Two of these close a bathroom cabinet at top and bottom, so 40,000 a year are needed, and one part should serve both places. Each spans 484 mm between the sides and is 135 mm deep. Measured from the front edge and the face that looks into the cabinet, 8 x 30 mm dowels enter each end at depths 21 and 85, 8 mm below that face, with 11 mm of their length in the side; a 3 mm back panel stands at depth 107 and enters the face by 5.5 mm. The lower panel carries 5 kg of toiletries, in steam and splashes.

One part can serve top and bottom if it is the same from left to right, so that it can simply be turned over. The dowel holes lie at the middle of a 16 mm board, with 4 mm of material on each side of them.

Painted MDF suits the wet room, since its cut edges are sealed with the faces. The load is small: 50 N spread over 484 mm gives about 0.5 MPa in bending.

The holes are 20 mm deep for 19 mm of dowel, which leaves 1 mm for glue. They are bored in a jig, after the router has trimmed and grooved the board.

The groove is 3.6 mm wide and 6 deep, and runs straight through from end to end. The sides cover its ends.

CAD program (OpenSCAD, mm):

```openscad
// Cross panel. Top and bottom are one piece, turned over.

$fn = 96;

width = 516;
depth = 135;
board = 16;
inside = width - 2 * board;
back_y = 107;
back_t = 3;
groove_w = 3.6;
groove_depth = 6;
dowel_d = 8;
dowel_l = 30;
dowel_ys = [21, 85];
dowel_in_side = 11;
dowel_room = 1;
groove_y = back_y + back_t / 2;
eps = 0.01;

module panel() {
    translate([-inside / 2, 0, -board])
        cube([inside, depth, board]);
}

module groove() {
    translate([-inside / 2 - eps, groove_y - groove_w / 2, -groove_depth])
        cube([inside + 2 * eps, groove_w, groove_depth + eps]);
}

module dowels() {
    hole_depth = dowel_l - dowel_in_side + dowel_room;
    for (y = dowel_ys)
        translate([inside / 2 - hole_depth, y, -board / 2])
            rotate([0, 90, 0])
                cylinder(d = dowel_d, h = hole_depth + eps);
}

difference() {
    panel();
    groove();
    dowels();
    mirror([1, 0, 0]) dowels();
}
```
